The front cap bolts a gearbox to its machine and carries the output shaft's main bearing. Heights run from the face that meets the gearbox barrel, plus toward the machine.

- Barrel: bore 61 H6; eight M4 threads on a 70 mm circle from 22.5°; two 4 mm dowels at 0° and 180° on that circle, standing 4 mm out.
- Machine: mounting face at 15, pilot 60 h7, 3 high, four M6 screws on a 70 mm circle at 45°.
- Bearing 47 x 12, from -1.5 to 10.5, held both ways.
- Shaft seal 40 x 5, on a 24.94 mm track that ends at 19.
- A 52 mm flange turns behind -5.8.

Torque is 90 N m, reversing, and 225 N m in an emergency stop. The bearing brings 717 N radially and 420 N axially. Expect -25 to 90 °C and hose water. Keep it light; 2,000 a year.

Aluminium 6061-T6 keeps the cap light. It is turned from a sawn slug, with the bearing seat and the 60.98 mm spigot in one chucking, so the shaft runs true to the barrel.

The 47 mm seat is bored from the barrel side to a shoulder at 10.5. A circlip groove, 49.5 mm across, holds the bearing's other face. The spigot ends at -5, 0.8 mm clear of the turning flange, and carries an O-ring groove. The seal enters from the front.

Friction carries the reversing torque: eight M4 screws at about 5 kN hold 0.1 × 8 × 5,000 × 0.035 = 140 N m. Their heads sink 9 mm and leave 6 mm to clamp. The dowels back them up in an emergency stop; their holes are blind and shut them in. The M6 threads are 10 mm deep and do not break through.

CAD program (CadQuery, mm):

```python
"""Front cap."""

import math
import cadquery as cq

FRAME = 80  # diameter of the round body
EDGE = 0.5  # chamfer of the outer edges
LEAD = 0.3  # lead-in of small seats and holes
SPIGOT_FIT = 0.02  # taken off the spigot that enters the barrel
PITCH = {3: 0.5, 4: 0.7, 5: 0.8, 6: 1.0}
CLEAR = {3: 3.4, 4: 4.5, 5: 5.3}
COUNTERBORE = {3: 6, 4: 7.5, 5: 9}
RUN_OUT = 2.5  # pitches of tap hole below a blind thread
POINT = 140  # angle of the drills' points
REAM_STOCK, REAM_ROOM = 0.2, 1  # a reamed hole is drilled so much smaller and deeper
MAIN_BEARING = (25, 47, 12, 10, 6.35, 0.5)  # 6005-2RS C3: it locates the output shaft
ABUTMENT_D, SHIELD_RELIEF = 42, 1  # shoulder under the bearing's outer ring
BORE_CLIP = (1.75, 49.5, 4.4, 6.4, 2.5, 7.3)  # DIN 472, 47
GROOVE_PLAY = 0.1  # a groove is so much wider than its ring
SEAL_D, SEAL_W, SEAL_SUNK, SEAL_STOP_D = 40, 5, 0.3, 37  # the shaft seal, sunk a little below the pilot's face
GLAND_W = 1.4
GLAND_DEPTH = 0.8
GLAND_FROM_FACE = 1.2
DIAGONAL = 45  # the mounting holes lie on the diagonals
BARREL_X, BARREL_L = 44, 45
FRONT_REGISTER_D = 61
SCREW = 4
SCREW_GRIP = 6
FRONT_SCREWS, FRONT_PCD = 8, 70  # this joint holds the output's reversing torque by friction
FRONT_SCREW_ANGLE = DIAGONAL - 180 / FRONT_SCREWS  # one on each side of a mounting hole
DOWEL_D = 4
FRONT_DOWEL_ANGLE = 0
DOWEL_SLIP, DOWEL_POCKET = 0.03, 4.5  # their holes in the cap, which shut them in
CAP_X, CAP_L = BARREL_X + BARREL_L, 15
PILOT_D, PILOT_L = 60, 3  # h7
MOUNT_PCD, MOUNT_THREAD, MOUNT_THREAD_L = 70, 6, 10
COUNTERBORE_EDGE = 0.2  # keeps burrs off the mounting face
CAP_SPIGOT_D, CAP_SPIGOT_L = FRONT_REGISTER_D - SPIGOT_FIT, 5
MAIN_BEARING_X = 87.5
SHIM_X = MAIN_BEARING_X + MAIN_BEARING[2]
CAP_SEAT_Z = SHIM_X - CAP_X
BORE_GROOVE_Z = MAIN_BEARING_X - CAP_X - BORE_CLIP[0] - GROOVE_PLAY
SEAL_Z = CAP_L + PILOT_L - SEAL_SUNK - SEAL_W


def point_length(d):
    return d / 2 / math.tan(math.radians(POINT / 2))


def drilled_hole(d, depth, drill_d, drill_depth):
    """The cutter of a hole with a chamfered mouth at the origin and a narrower drilled end below."""
    return (
        cq.Workplane("XZ")
        .polyline([
            (0, 0),
            (d / 2 + LEAD, 0),
            (d / 2, -LEAD),
            (d / 2, -depth),
            (drill_d / 2, -depth),
            (drill_d / 2, -drill_depth),
            (0, -drill_depth - point_length(drill_d)),
        ])
        .close()
        .revolve(360, (0, 0, 0), (0, 1, 0))
        .val()
    )


def tapped_hole(d, depth):
    return drilled_hole(d, depth, d - PITCH[d], depth + RUN_OUT * PITCH[d])


def dowel_hole(d, depth):
    return drilled_hole(d, depth, round(d) - REAM_STOCK, depth + REAM_ROOM)


end = CAP_L + PILOT_L
body_r, pilot_r, spigot_r = FRAME / 2, PILOT_D / 2, CAP_SPIGOT_D / 2
gland_r = FRONT_REGISTER_D / 2 - GLAND_DEPTH
bearing_r, clip_r = MAIN_BEARING[1] / 2, BORE_CLIP[1] / 2
seal_r, seal_stop_r, abutment_r = SEAL_D / 2, SEAL_STOP_D / 2, ABUTMENT_D / 2

profile = [
    # spigot with its gland
    (bearing_r + LEAD, -CAP_SPIGOT_L),
    (spigot_r - EDGE, -CAP_SPIGOT_L),
    (spigot_r, -CAP_SPIGOT_L + EDGE),
    (spigot_r, -GLAND_FROM_FACE - GLAND_W),
    (gland_r, -GLAND_FROM_FACE - GLAND_W),
    (gland_r, -GLAND_FROM_FACE),
    (spigot_r, -GLAND_FROM_FACE),
    (spigot_r, 0),
    # round body
    (body_r - EDGE, 0),
    (body_r, EDGE),
    (body_r, CAP_L - EDGE),
    (body_r - EDGE, CAP_L),
    # pilot
    (pilot_r, CAP_L),
    (pilot_r, end - EDGE),
    (pilot_r - EDGE, end),
    # seal seat
    (seal_r + EDGE, end),
    (seal_r, end - EDGE),
    (seal_r, SEAL_Z),
    (seal_stop_r, SEAL_Z),
    # bearing seat with its shoulder and clip groove
    (seal_stop_r, CAP_SEAT_Z + SHIELD_RELIEF),
    (abutment_r, CAP_SEAT_Z + SHIELD_RELIEF),
    (abutment_r, CAP_SEAT_Z),
    (bearing_r, CAP_SEAT_Z),
    (bearing_r, BORE_GROOVE_Z + BORE_CLIP[0] + GROOVE_PLAY),
    (clip_r, BORE_GROOVE_Z + BORE_CLIP[0] + GROOVE_PLAY),
    (clip_r, BORE_GROOVE_Z),
    (bearing_r, BORE_GROOVE_Z),
    (bearing_r, -CAP_SPIGOT_L + LEAD),
]
cap = cq.Workplane("XZ").polyline(profile).close().revolve(360, (0, 0, 0), (0, 1, 0))

mount_hole = tapped_hole(MOUNT_THREAD, MOUNT_THREAD_L)
cap = (
    cap.copyWorkplane(cq.Workplane("XY", origin=(0, 0, CAP_L)))
    .polarArray(MOUNT_PCD / 2, DIAGONAL, 360, 4)
    .cutEach(lambda loc: mount_hole.moved(loc), useLocalCoords=True)
    .polarArray(FRONT_PCD / 2, FRONT_SCREW_ANGLE, 360, FRONT_SCREWS)
    .hole(CLEAR[SCREW], CAP_L)
    .polarArray(FRONT_PCD / 2, FRONT_SCREW_ANGLE, 360, FRONT_SCREWS)
    .cskHole(COUNTERBORE[SCREW], COUNTERBORE[SCREW] + 2 * COUNTERBORE_EDGE, 90, CAP_L - SCREW_GRIP)
)

dowel_pocket = dowel_hole(DOWEL_D + DOWEL_SLIP, DOWEL_POCKET)
cap = (
    cap.copyWorkplane(cq.Workplane(cq.Plane((0, 0, 0), (1, 0, 0), (0, 0, -1))))
    .polarArray(FRONT_PCD / 2, FRONT_DOWEL_ANGLE, 360, 2)
    .cutEach(lambda loc: dowel_pocket.moved(loc), useLocalCoords=True)
)

result = cap
```
